Could you do the pull for our cabinet's doors and drawers? There are four on each cabinet, so 3,200 a year.

It sits on a painted wood-based front 16 mm thick. An M4 x 25 screw comes through a 4.5 mm hole from behind and stands 9 mm proud of the face. The two door knobs are 54 mm apart, centre to centre, and fingers need to get between them. Opening a door takes about 22 N, and people will yank harder than that. Keep it within 30 mm of the face. It should look like warm, slightly aged metal and stand up to daily handling. The screw gets tightened by hand, sometimes too hard, and the knob mustn't dent the front.

A round knob needs no lining up when its screw is tightened, and it can be turned from bar in one go. I use free-cutting brass C360: it gives the colour and holds an M4 thread well. It is tumbled to soften the edges, then lacquered.

The head is 20 mm across and 4 thick, on a 12 mm stem. Fingertips get a 4 mm lip to pull on and 16 mm of room behind it. Two knobs at 54 mm leave 34 mm between the heads.

The stem keeps its full 12 mm down to the front. Around the screw hole that is about 97 mm² of contact, which spreads the clamping force.

The thread is 11 mm deep for 9 mm of screw, so the screw can't bottom out. The drilled hole goes to 15 mm and leaves 5 mm under the face. The head's edges and the corner at the stem are rounded to 1 mm.

CAD program (CadQuery, mm):

```python
"""Knob."""

import cadquery as cq

KNOB_D = 20
KNOB_EASE = 1
KNOB_L, KNOB_HEAD, KNOB_STEM = 20, 4, 12  # a foot wide enough not to sink into the board
KNOB_THREAD, KNOB_TAP, KNOB_DRILL, KNOB_BORE = 4, 11, 3.3, 15  # M4

stem = KNOB_L - KNOB_HEAD
knob = (
    cq.Workplane("XY")
    .circle(KNOB_STEM / 2)
    .extrude(stem)
    .union(cq.Workplane("XY", origin=(0, 0, stem)).circle(KNOB_D / 2).extrude(KNOB_HEAD))
    .edges("%CIRCLE and (not <Z)")
    .fillet(KNOB_EASE)
)
knob = knob.faces("<Z").workplane(origin=(0, 0, 0)).hole(KNOB_THREAD, KNOB_TAP)
knob = knob.faces("<Z").workplane(origin=(0, 0, 0)).hole(KNOB_DRILL, KNOB_BORE)

result = knob
```
